A sheet housing stands on a robot's deck round the foot of its sensor mast. Two side shells exist; this part closes the gap between them over the front, top and rear.

Forward and up from the mast's axis and the deck:

- The shells' edges lie 60 mm each side of the middle and run through (140, 0), (140, 151), (70, 238), (-81, 238) and (-126, 185).
- An eight-sided sheet column, 72 mm long and 114 mm wide, stands on top round the axis; about 1.3 kg.
- The housing is lowered over the mast: a 60 mm tube, a cable chain reaching 48 mm to the left and a switch reaching 47 mm to the right.
- On top: an M8 lamp at (-35, 51 right) and a plug for an 18 mm hole at (-62, 40 right).
- Rain and spray; 200 a year.

The gap is a band of constant width that changes direction three times, so one strip of 2 mm DC01 with three bends closes it. Separate plates would add three cross seams to weld and keep tight. The strip is 118.2 mm wide: each long edge stops 0.9 mm short of the 60 mm line, so that its inner corner meets the side shell's for welding.

The opening in the top is eight-sided, 62 by 104 mm. It passes the 60 mm tube with 1 mm to spare each way, and chain and switch with more than 4 mm. It is 4 to 5 mm smaller than the column all round, so the column's wall stands on a ledge, and 7 mm of sheet remains at each side.

The lamp's 8.2 mm hole sits beside the column's cut corner, and the 18 mm plug hole behind it. All are laser cut before bending.

CAD program (build123d, mm):

```python
"""Hook back: front, top and rear of the housing round the mast's foot.

x runs forward, y to the left, z up. The mast's axis stands at x = 370, y = 0, and the deck lies at z = 508."""

import math
from build123d import *

ACCESS_D = 18
MAST = (370, -100)  # on the robot; the part is drawn about y = 0 and stands 100 to the right, so only x is used here
SHEET = 2
DECK_TOP = 508
HOOK_Y = 80
HOOK_CHAMFER = 20
HOOK_SIDE = [(490, DECK_TOP), (490, 652), (430, 726), (298, 726), (244, 662)]  # the chamfered edges
HOOK_THROAT = [(244, 626), (396, 626), (434, 579), (434, DECK_TOP)]
COLUMN = [(746, 36, 57, 18), (985, 42, 62, 20), (1052, 28, 52, 14)]  # z, half length, half width, chamfer
STATUS_LAMP, HOOK_PLUG = (335, -51), (308, -40)  # on the mast foot's top, from its middle plane
Y = Vector(0, 1, 0)
Z = Vector(0, 0, 1)
CUT = Mode.SUBTRACT


def outline(*corners, plane=Plane.XY):
    """A face from corners (x, y) or (x, y, radius), looking along the plane's z."""
    turn = sum(a[0] * b[1] - a[1] * b[0] for a, b in zip(corners, corners[1:] + corners[:1]))
    face = Face(Wire.make_polygon([c[:2] for c in corners[::1 if turn > 0 else -1]]))
    for x, y, radius in (c for c in corners if len(c) > 2):
        face = face.fillet_2d(radius, [face.vertices().sort_by_distance((x, y, 0))[0]])
    return plane * face


def post(d, z0, z1, *ats, mode=Mode.ADD):
    """Round bars from z0 to z1 along each place's z."""
    with Locations(*(ats or [Pos()])), Locations((0, 0, (z0 + z1) / 2)):
        Cylinder(d / 2, abs(z1 - z0), mode=mode)


def bore(d, depth, *ats):
    post(d, -depth, 0, *ats, mode=CUT)


def folded(facets, own, inside, thickness=SHEET, radius=SHEET):
    """Bent sheet. facets: flat polygons of a shell's outer skin, round the point inside; own: those of this piece, each bent
    from the first earlier one that it meets. At all other edges that two facets share, the inner corners meet for a weld."""
    polygons, normals = [], []
    for facet in facets:
        points = [Vector(p) for p in facet]
        normal = sum((a.cross(b) for a, b in zip(points, points[1:] + points[:1])), Vector()).normalized()
        way = 1 if normal.dot(points[0] - Vector(inside)) > 0 else -1
        polygons.append(points[::way])
        normals.append(normal * way)
    edges = lambda k: list(zip(polygons[k], polygons[k][1:] + polygons[k][:1]))
    meets = lambda k, a, b: next((j for j in range(len(facets)) if j != k and a in polygons[j] and b in polygons[j]), None)
    parents = {k: next(j for j in own[:n] if any(meets(k, a, b) == j for a, b in edges(k))) for n, k in enumerate(own) if n}
    solids, lines = [], {}
    for k in own:
        moved = []
        for a, b in edges(k):
            j, along, back = meets(k, a, b), (b - a).normalized(), 0
            if j is not None:
                half = math.tan(math.radians(normals[k].get_angle(normals[j])) / 2)
                back = (radius + thickness) * half if parents.get(k) == j or parents.get(j) == k else thickness * half + 0.05
            moved.append((j, along, *(p + normals[k].cross(along) * back for p in (a, b))))
        joints = []
        for (_, u, _, end), (_, v, start, _) in zip(moved[-1:] + moved, moved):
            turn = u.cross(v).dot(normals[k])
            joints.append([end, start] if abs(turn) < 1e-6 else [end + u * ((start - end).cross(v).dot(normals[k]) / turn)])
        for n, (j, *_) in enumerate(moved):
            lines[k, j] = joints[n][-1], joints[(n + 1) % len(moved)][0]
        solids.append(Solid.extrude(Face(Wire.make_polygon(sum(joints, []))), normals[k] * -thickness))
    for k, j in parents.items():
        a, b = lines[j, k]
        along = (b - a).normalized()
        low, high = sorted((p - a).dot(along) for p in lines[k, j])
        others = [p for m, n in parents.items() if n == j and m != k for p in lines[j, m]]  # where two bends meet, both stop short of the corner
        first, last = (1.5 * thickness * (p in others) for p in (a, b))
        a, b, down = a + along * max(low, first), a + along * min(high, (b - a).length - last), -normals[j]
        strip = Face(Wire.make_polygon([a, b, b + down * thickness, a + down * thickness]))
        solids.append(Solid.revolve(strip, normals[j].get_angle(normals[k]), Axis(a + down * (radius + thickness), along)))
    return solids[0].fuse(*solids[1:], tol=1e-4).clean()


def strip(*rows):
    """Facets between two rows of points."""
    return [[a, b, d, c] for a, b, c, d in zip(rows[0], rows[0][1:], rows[1], rows[1][1:])]


def hook_facets():
    """The mast foot's skin about y = 0: right side, left side, their chamfers, and the back that joins them."""
    side = [Vector(x, 0, z) for x, z in HOOK_SIDE]
    outs = [(b - a).normalized().cross(-Y) for a, b in zip(side, side[1:])]
    outs = [n * math.copysign(1, n.dot(a - Vector(380, 0, 600))) for n, a in zip(outs, side)]
    shifts = [outs[0], *[(u + v) / (1 + u.dot(v)) for u, v in zip(outs, outs[1:])], Z / outs[-1].Z]
    rows = {s: ([tuple(p + Y * s * HOOK_Y) for p in side], [tuple(p + n * HOOK_CHAMFER + Y * s * (HOOK_Y - HOOK_CHAMFER)) for p, n in zip(side, shifts)]) for s in (-1, 1)}
    faces = [rows[s][0] + [(x, s * HOOK_Y, z) for x, z in HOOK_THROAT] for s in (-1, 1)]
    return faces + strip(*rows[-1]) + strip(*rows[1]) + strip(rows[-1][1], rows[1][1])


HOOK_INSIDE = (380, 0, 640)


def octagon_corners(length, width, corner):
    return [(sx * x, sy * y) for sx, sy, way in ((1, 1, 1), (-1, 1, -1), (-1, -1, 1), (1, -1, -1)) for x, y in ((length, width - corner), (length - corner, width))[::way]]


def octagon(length, width, corner):
    return outline(*octagon_corners(length, width, corner))


with BuildPart() as back:
    add(folded(hook_facets(), [12, 11, 13, 10], HOOK_INSIDE))
    extrude(Pos(MAST[0], 0, COLUMN[0][0]) * octagon(*[v - 5 for v in COLUMN[0][1:3]], 14), -SHEET, mode=CUT)
    bore(8.2, SHEET, Pos(*STATUS_LAMP, COLUMN[0][0]))
    bore(ACCESS_D, SHEET, Pos(*HOOK_PLUG, COLUMN[0][0]))

result = back.part
```
